Inside each SC plug a housing holds the sprung ferrule and is what the port locks onto. There are two in a cord, so 400,000 a year.

From the nose (x = 0, X forward):
- Port, IEC 61754-4: hooks close at x = -5.1 on a neck 5.5 wide, behind ridges 6.6 wide and 2.7 high. A bore of 4.8, 5.3 deep, stays free round the ferrule.
- Ferrule 2.499; its holder, a 3.5 hexagon, is sprung forward against a face at x = -6.1 and moves back 0.9.
- Rear body: 4.3 diameter, entering from x = -16.5 to -11.5, with a 5.1 collar whose square rear face is at x = -14.3. It goes in by hand and must stay in.
- Sliding grip outside: room 5.7 square to x = -7.3, then 7.2 x 5.8. It draws the plug out by a shoulder at x = -7.3. Its ramps reach in at the neck's corners, to 5.1 apart.

The cable's pull, 22 N a plug and 44 N at worst, passes through here. V-0 plastic.

The collar is bigger than its socket, so something must spring. Slots through the rear make the two sides into legs, 4.8 mm long and 0.9 thick. Their jaws wrap part of the way round the collar, so each opens about 0.57 mm as it passes: 1.5 x 0.9 x 0.57 / 4.8² = 3.3% strain. That is high, though it happens once, so the snap needs a test. Once the grip is on, it leaves only 0.1 to 0.15 mm a side, so the legs can't open again under load.

In front, a 0.8 mm wall stops the holder, and a hexagon pocket keys it. The neck's corners are cut by 1.4 mm to let the grip's ramps under the hooks. Behind x = -7.3 the body widens to 7.0 mm, which makes the shoulders for pulling out.

I mould it in PA6 V0. The halves form ridges, window and slots, with a core pin from each end and the gate on the rear face. The port's sizes leave a wall of 0.3 mm at the nose, the hardest place to fill.

The part in CadQuery (millimetres):

```python
"""SC inner housing."""

import cadquery as cq

snug, running = 0.05, 0.1  # play a side: trapped pieces, sliding pieces; also small steps and chamfers
overtravel = 0.15  # a snap can go this far past its catch
core_draft = 0.5
lead = 0.3
sc_nose = 5.5
sc_nose_l = 7.3
sc_corner = 1.4
sc_recess_d = 4.8
sc_recess_depth = 5.3
sc_catch = -5.1
ridge_w, ridge_h, ridge_front, ridge_crest = 6.6, 2.7, -3.6, -4.6
inner_w, inner_l, inner_wall, inner_hole = 7.0, 16.5, 0.8, 3.0
inner_window_l, inner_window_w, inner_slit = 1.8, 5.2, 2.4
leg_l, leg_slit = 4.8, 1.0  # two legs spring over the rear body's collar, and the grip's walls then keep them shut
holder_af = 3.5
rear_d = 4.3
rear_l = 5.0
rear_catch = 2.2
holder_x = -sc_recess_depth - inner_wall


def section(*corners):
    """Half section of a round piece about X, from its (x, diameter) corners."""
    return cq.Workplane("XY").polyline([(x, d / 2) for x, d in corners]).close()


def both_sides(*corners):
    """An outline that is symmetric about X, from the (x, width) of its corners."""
    return [(x, w / 2) for x, w in corners] + [(x, -w / 2) for x, w in reversed(corners)]


def across(x):
    return cq.Workplane("YZ", origin=(x, 0, 0))


def sc_inner_bore():
    """Ferrule hole, hexagon pocket and round socket, from the rear."""
    socket_front = rear_l - inner_l + overtravel
    pocket = (
        across(socket_front)
        .polygon(6, holder_af + 2 * running, circumscribed=True)
        .extrude(holder_x - socket_front, taper=core_draft / 2)
        .rotate((0, 0, 0), (1, 0, 0), 30)
    )
    round_bore = section(
        (-sc_recess_depth, 0), (-sc_recess_depth, inner_hole), (socket_front, inner_hole), (socket_front, rear_d + snug / 2),
        (-inner_l, rear_d + 2.5 * snug), (-inner_l, 0),
    ).revolve(360, (0, 0, 0), (1, 0, 0))
    return pocket.union(round_bore)


def sc_nose_outline():
    """Its corners are cut away, so that the grip's ramps reach under the adapter's hooks."""
    return cq.Sketch().rect(sc_nose, sc_nose).vertices().chamfer(sc_corner).reset()


nose = (
    across(0)
    .placeSketch(sc_nose_outline())
    .extrude(-sc_nose_l)
    .faces(">X")
    .edges()
    .chamfer(running)
)

body = (
    across(-sc_nose_l)
    .rect(inner_w, sc_nose)
    .extrude(sc_nose_l - inner_l)
    .edges("|X")
    .fillet(lead)
)

# ridges for the adapter's hooks
ridges = (
    cq.Workplane("XY")
    .polyline(both_sides((ridge_front, sc_nose), (ridge_crest, ridge_w), (sc_catch, ridge_w)))
    .close()
    .extrude(ridge_h / 2, both=True)
)

recess = section(
    (0, 0), (0, sc_recess_d + running), (-sc_recess_depth, sc_recess_d), (-sc_recess_depth, 0)
).revolve(360, (0, 0, 0), (1, 0, 0))

# window and slits: the sides are long legs, whose jaws spring over the rear body's collar
leg_y = (inner_window_w - leg_slit) / 2
window = (
    cq.Workplane("XY", origin=(rear_catch - inner_l, 0, 0))
    .moveTo(inner_window_l / 2, 0)
    .rect(inner_window_l, inner_window_w)
    .extrude(sc_nose / 2, both=True)
    .moveTo(-rear_catch / 2, 0)
    .rect(rear_catch, inner_slit)
    .extrude(sc_nose / 2, both=True)
    .pushPoints([(leg_l / 2, -leg_y), (leg_l / 2, leg_y)])
    .slot2D(leg_l, leg_slit)
    .extrude(sc_nose / 2, both=True)
)

result = nose.union(body).union(ridges).cut(recess).cut(sc_inner_bore()).cut(window)
```
